Between a welding turntable and its lever chuck sits one part that centres the chuck and keeps its scroll from dropping out at any tilt. The table face is the datum for heights. The table has a recess 78 mm across and 2 mm deep, and three M8 screws at 120° on a 50 mm radius pass through to clamp everything down.

The chuck body starts at 14 mm; it has an 80 mm bore, a hub 116 mm across and three M5 threads on the 50 mm radius, 28° round from the M8 screws. The scroll turns around the hub with a bore of 116.15 mm, its underside at 14.1 mm and its top at 29.9 mm, under a face of the body at 30 mm. Its levers start at 68 mm radius and hang down to 10 mm. Scroll and levers weigh about 2 kg, and work on the chuck adds a tilting moment of 29 N m. Output is 300 chucks a year.

Everything here is round about one axis, so the part is turned from thick S235 tube in two chuckings, then drilled.

A 77.96 mm spigot enters the table's recess by 1.8 mm and so cannot touch its floor. At the top, a 79.94 mm spigot 3 mm high centres the chuck body. Between them, a solid ring 116 mm across carries the clamping force of the M8 screws and the 29 N m from the work.

From 10 to 14 mm the ring widens to a 132 mm flange. It reaches 7.9 mm under the scroll and holds it with 0.2 mm of play, 0.1 mm below and 0.1 mm above, while its edge stays 2 mm inside the levers.

The M5 screws enter from below, in counterbores 6 mm deep, so their heads stay clear of the table. They hold the chuck together when it is lifted off. The 72 mm bore saves weight.

The part in FreeCAD (millimetres):

```python
"""Scroll retainer."""

import math
import FreeCAD as App
import Part
from FreeCAD import Vector

CLEAR = {3: 3.4, 4: 4.5, 5: 5.5, 6: 6.6, 8: 9, 10: 11}  # ISO 273 medium
COUNTERBORE = {4: 8, 5: 10, 6: 11, 8: 14}
REGISTER_D, REGISTER_DEPTH = 78, 2  # a recess in the table centres the chuck
CHUCK_BORE = 80
CHUCK_SCREW_R = 50
CHUCK_SCREW_ANGLE = 60
HUB_Z = 14
HUB_D = 116
RETAINER_D = 132
RETAINER_SCREW_ANGLE = 88


def polar(r, angle):
    return r * math.cos(math.radians(angle)), r * math.sin(math.radians(angle))


def stepped(start, *steps, c=0.5, inside=False):
    """A turned contour [(diameter, z)] from start through steps (diameter, to z), with a chamfer c on each corner that stands out."""
    sign, points, z = -1 if inside else 1, [], start
    for i, (d, end) in enumerate(steps):
        before, after = (sign * (d - steps[k][0]) if 0 <= k < len(steps) else 9 for k in (i - 1, i + 1))
        a, b = (min(c, rise / 4) for rise in (before, after))
        points += [(d - sign * 2 * a, z), (d, z + a)] if before > 0 else [(d, z)]
        points += [(d, end - b), (d - sign * 2 * b, end)] if after > 0 else [(d, end)]
        z = end
    return points


def turned(outer, inner=None):
    """Revolves a contour about z, hollow where inner is given."""
    inner = inner or [(0, outer[0][1]), (0, outer[-1][1])]
    points = [Vector(d / 2, 0, z) for d, z in outer + inner[::-1]]
    profile = Part.Face(Part.makePolygon(points + points[:1]))
    return profile.revolve(Vector(0, 0, 0), Vector(0, 0, 1), 360)


CHUCK_HOLES = [polar(CHUCK_SCREW_R, CHUCK_SCREW_ANGLE + 120 * i) for i in range(3)]
RETAINER_HOLES = [polar(CHUCK_SCREW_R, RETAINER_SCREW_ANGLE + 120 * i) for i in range(3)]
RETAINER_SEAT = 6
RETAINER = (stepped(0.2 - REGISTER_DEPTH, (REGISTER_D - 0.04, 0), (HUB_D, HUB_Z - 4), (RETAINER_D, HUB_Z), (CHUCK_BORE - 0.06, HUB_Z + 3)),
            stepped(0.2 - REGISTER_DEPTH, (REGISTER_D - 6, HUB_Z + 3), inside=True))

p = turned(*RETAINER)
for x, y in CHUCK_HOLES:
    p = p.cut(Part.makeCylinder(CLEAR[8] / 2, HUB_Z + 5, Vector(x, y, -2)))
for x, y in RETAINER_HOLES:
    p = p.cut(Part.makeCylinder(CLEAR[5] / 2, HUB_Z + 5, Vector(x, y, -2)))
    p = p.cut(Part.makeCylinder(COUNTERBORE[5] / 2, RETAINER_SEAT, Vector(x, y, 0)))

result = p
Part.show(result)
```
